Design the front end of a folding spectacle temple, 200,000 a year. The datum is the upright hinge axis. The hinge fork has a 1.6 mm slot, barrels of 1.4 mm radius and an M1.4 screw with a plain shank. Opening must stop against the square end of a strip 3.4 mm tall, level with the axis, from 1.6 to 3.0 mm outward; the temple folds inward by 87°. An ornamental coil, 4 mm across, begins 12 mm behind the axis and is centred 1.35 mm outward. It sits on a 2.15 mm shank that projects 2 mm forward and is brazed into this part. At the ear, 101 mm behind the hinge, a head pushes outward with 1.4 N. The part is on show, and sweat reaches it.

A thin eye, a tapering flat and a round collar with a socket would take several cuts in bar. At 200,000 a year a mould pays, so the part is metal injection moulded in stainless steel 316, and the holes are drilled.

The eye is 1.57 mm thick, and the screw takes up the last 0.03 mm to give friction. Sintering holds such a thickness only to about ±0.05 mm, and a thick eye would not enter the slot, so the eye is moulded 0.06 mm thicker and coined down to size before its hole is drilled. Its 1.5 mm hole turns mostly on the plain shank. The stop face matches the strip, 1.4 × 3.4 mm; just behind it the stress is about 1.4 × 100 / 1.11 = 126 MPa.

From there the flat thickens to 2.2 mm and tapers to 2.9 mm tall over 7.6 mm. A 0.2 mm groove marks its end, and the section then blends into a 3.3 mm collar that gives the coil a shoulder. The socket is 2.2 mm across and 2.2 mm deep, which leaves room for braze round and beyond the shank.

The model, in CadQuery:

```python
"""Temple front. About the hinge axis Z. The face at y = 0 butts against the end of the strip."""

import math

import cadquery as cq

EDGE_R = 0.2
CLEAR_D = 1.5
BARREL_R, PLAY = 1.4, 0.1
SLOT_W = 1.6
SWEEP_R = BARREL_R + 2 * PLAY
STRIP_T = 1.4
STRIP_H = 3.4
FORK_L = 2.2
EYE_AT = 140
EYE_T = SLOT_W - 0.03  # the screw takes up this play
FLAT_L, FLAT_T, FLAT_H, SEAM = 7.6, 2.2, 2.9, 0.2
COLLAR_L, COLLAR_D, COLLAR_ROUND = 4.4, 3.3, 2.4
COIL_D = 3.1
COIL_WIRE = 0.9
SOCKET_L = 2.2
BRAZE_GAP = 0.05
SEAT_D = COIL_D - COIL_WIRE - BRAZE_GAP
OUTER_X = SWEEP_R + STRIP_T
TEMPLE_X, COIL_Y = OUTER_X - COLLAR_D / 2, FLAT_L + COLLAR_L


def on_barrel(angle):
    a = math.radians(angle)
    return (BARREL_R * math.cos(a), BARREL_R * math.sin(a))


def rounded(width, height, radius):
    return cq.Sketch().rect(width, height).vertices().fillet(radius).reset()


front = (
    cq.Workplane("XY")
    .polyline([(SWEEP_R, 0), (OUTER_X, 0), (OUTER_X, FLAT_L), (OUTER_X - FLAT_T, FLAT_L), (SWEEP_R, BARREL_R)])
    .close()
    .extrude(STRIP_H / 2, both=True)
)
side = (
    cq.Workplane("YZ")
    .polyline([(0, -STRIP_H / 2), (FLAT_L, -FLAT_H / 2), (FLAT_L, FLAT_H / 2), (0, STRIP_H / 2)])
    .close()
    .extrude(OUTER_X)
)
front = front.intersect(side)

# eye
eye = (
    cq.Workplane("XY")
    .circle(BARREL_R)
    .extrude(EYE_T / 2, both=True)
    .polyline([(0, 0), (OUTER_X, 0), (OUTER_X, FORK_L), (SWEEP_R / 2, FORK_L), on_barrel(EYE_AT)])
    .close()
    .extrude(EYE_T / 2, both=True)
)
screw_hole = cq.Workplane("XY").circle(CLEAR_D / 2).extrude(STRIP_H, both=True)
front = front.union(eye).cut(screw_hole)

# seam, then the collar in front of the coil
seam = (
    cq.Workplane("XZ", origin=(OUTER_X - FLAT_T / 2, FLAT_L, 0))
    .placeSketch(rounded(FLAT_T - 2 * SEAM, FLAT_H - 2 * SEAM, EDGE_R))
    .extrude(-SEAM)
)
collar = rounded(COLLAR_D, COLLAR_D, COLLAR_D / 2 - EDGE_R)
transition_l = COLLAR_L - COLLAR_ROUND - SEAM
transition = (
    cq.Workplane("XZ", origin=(OUTER_X - FLAT_T / 2, FLAT_L + SEAM, 0))
    .placeSketch(
        rounded(FLAT_T, FLAT_H, 2 * EDGE_R),
        collar.moved(cq.Location((TEMPLE_X - OUTER_X + FLAT_T / 2, 0, -transition_l))),
    )
    .loft()
)
collar_end = (
    cq.Workplane("XZ", origin=(TEMPLE_X, COIL_Y - COLLAR_ROUND, 0))
    .placeSketch(collar)
    .extrude(-COLLAR_ROUND)
)
socket = (
    cq.Workplane("XZ", origin=(TEMPLE_X, COIL_Y, 0))
    .circle((SEAT_D + BRAZE_GAP) / 2)
    .extrude(SOCKET_L)
)

result = front.union(seam).union(transition).union(collar_end).cut(socket)
```
